This piece ends a drone's folding arm and hangs it on its hinge. The arm is a carbon tube, 40 mm outside and 37 mm inside, whose end lies 20 mm out from the hinge plane. The upright hinge pin is 8 mm thick and stands in that plane, 12 mm to one side of the tube's axis, between two cheeks 42.8 mm apart. Two 4.5 mm power leads and a 2.5 mm signal lead must pass from the body into the tube and bend freely as the arm swings 111°. In flight a separate lock round the tube carries the rotor's thrust. Unlocked, this piece alone holds the arm, about 2 kg at 530 mm, or 10 N m. On the pin's side, two 4 mm cross pins enter the tube 47 and 57 mm out. Yearly need: 8,000.

Leads and hinge pin compete for the same 40 mm circle. I put the eye to one side, where the pin is, and keep the rest as a 30.4 mm bore. That leaves 19 mm beside the eye for the leads, and the bore's mouth is rounded by 3 mm there so that they do not chafe.

The eye is 16 mm across and 42.3 mm tall, filling the space between the cheeks. Its height keeps the unlocked arm from drooping: 10 N m presses the pin with about 6 x 10,000 / (8 x 42.3²) = 4 MPa, easy for glass-filled PA6.

A 36.9 mm spigot goes 50 mm into the tube for bonding, and a 40 mm head butts on its end. The cross pins' holes go through one wall only, so nothing stands in the leads' way. The piece is injection moulded. Left solid, the 16 mm eye would sink and hold voids, so core pins from both ends must leave a hole in it, 7.5 mm wide at the faces and 7 mm in the middle. This hole is then drilled and reamed to 8.1 mm, and the cross pins' holes to 4.1 mm, because draft would make them taper.

The part in CadQuery (millimetres):

```python
"""Arm root. Plug and hinge eye, bonded and pinned into the tube; the motor's leads run through beside the eye."""

import math
import cadquery as cq

DRAFT = 1
FINE_DRAFT = 0.6
ARM_D = 40
ARM_WALL = 1.5
PIN_OFFSET = 12
PIN_D = 8
EYE_BORE = PIN_D + 0.1
POCKET_HALF = 21.4
ROOT_HEAD, ROOT_END, ROOT_BORE, ROOT_FLARE, EYE_D = 20, 70, 30.4, 3, 16
CROSS_PIN_AT = (47, 57)
CROSS_PIN_D = 4
CROSS_HOLE = CROSS_PIN_D + 0.1  # with room for the glue


def slope(angle):
    return math.tan(math.radians(angle))


def pocket_half(u):
    return POCKET_HALF + u * slope(FINE_DRAFT)


def cross_holes(d=CROSS_HOLE):
    """Through one wall only, so that the bore stays free for the leads."""
    return cq.Workplane("XZ").pushPoints([(u, 0) for u in CROSS_PIN_AT]).circle(d / 2).extrude(-30)


def root_flare():
    """Rounds the bore's mouth beside the eye."""
    r, f = ROOT_BORE / 2 + ROOT_FLARE * slope(FINE_DRAFT), ROOT_FLARE
    k = f * (1 - math.sqrt(0.5))
    flare = (
        cq.Workplane("XY")
        .lineTo(f, 0)
        .lineTo(f, r)
        .threePointArc((k, r + k), (0, r + f))
        .close()
        .revolve(360, (0, 0, 0), (1, 0, 0))
    )
    beside_eye = PIN_OFFSET - EYE_D / 2 - 0.5
    return flare.intersect(
        cq.Workplane("XY").box(f + 1, beside_eye + 30, 60, centered=False).translate((-1, -30, -30))
    )


spigot, eye_half = ARM_D / 2 - ARM_WALL - 0.05, pocket_half(-EYE_D / 2) - 0.15
eye_end = EYE_D / 2 - eye_half * slope(DRAFT)

plug = (
    cq.Workplane("XY")
    .polyline([
        (0, ROOT_BORE / 2),
        (0, ARM_D / 2 - 0.5),
        (0.5, ARM_D / 2),
        (ROOT_HEAD, ARM_D / 2),
        (ROOT_HEAD, spigot),
        (ROOT_END - 1, spigot),
        (ROOT_END, spigot - 0.6),
        (ROOT_END, ROOT_BORE / 2 + ROOT_END * slope(FINE_DRAFT)),
    ])
    .close()
    .revolve(360, (0, 0, 0), (1, 0, 0))
)

eye = (
    cq.Workplane("XZ", origin=(0, PIN_OFFSET, 0))
    .polyline([(0, -eye_half), (eye_end, -eye_half), (EYE_D / 2, 0), (eye_end, eye_half), (0, eye_half)])
    .close()
    .revolve(360, (0, 0, 0), (0, 1, 0))
)

pin_hole = cq.Workplane("XY").center(0, PIN_OFFSET).circle(EYE_BORE / 2).extrude(30, both=True)

result = plug.union(eye).cut(root_flare()).cut(pin_hole).cut(cross_holes())
```
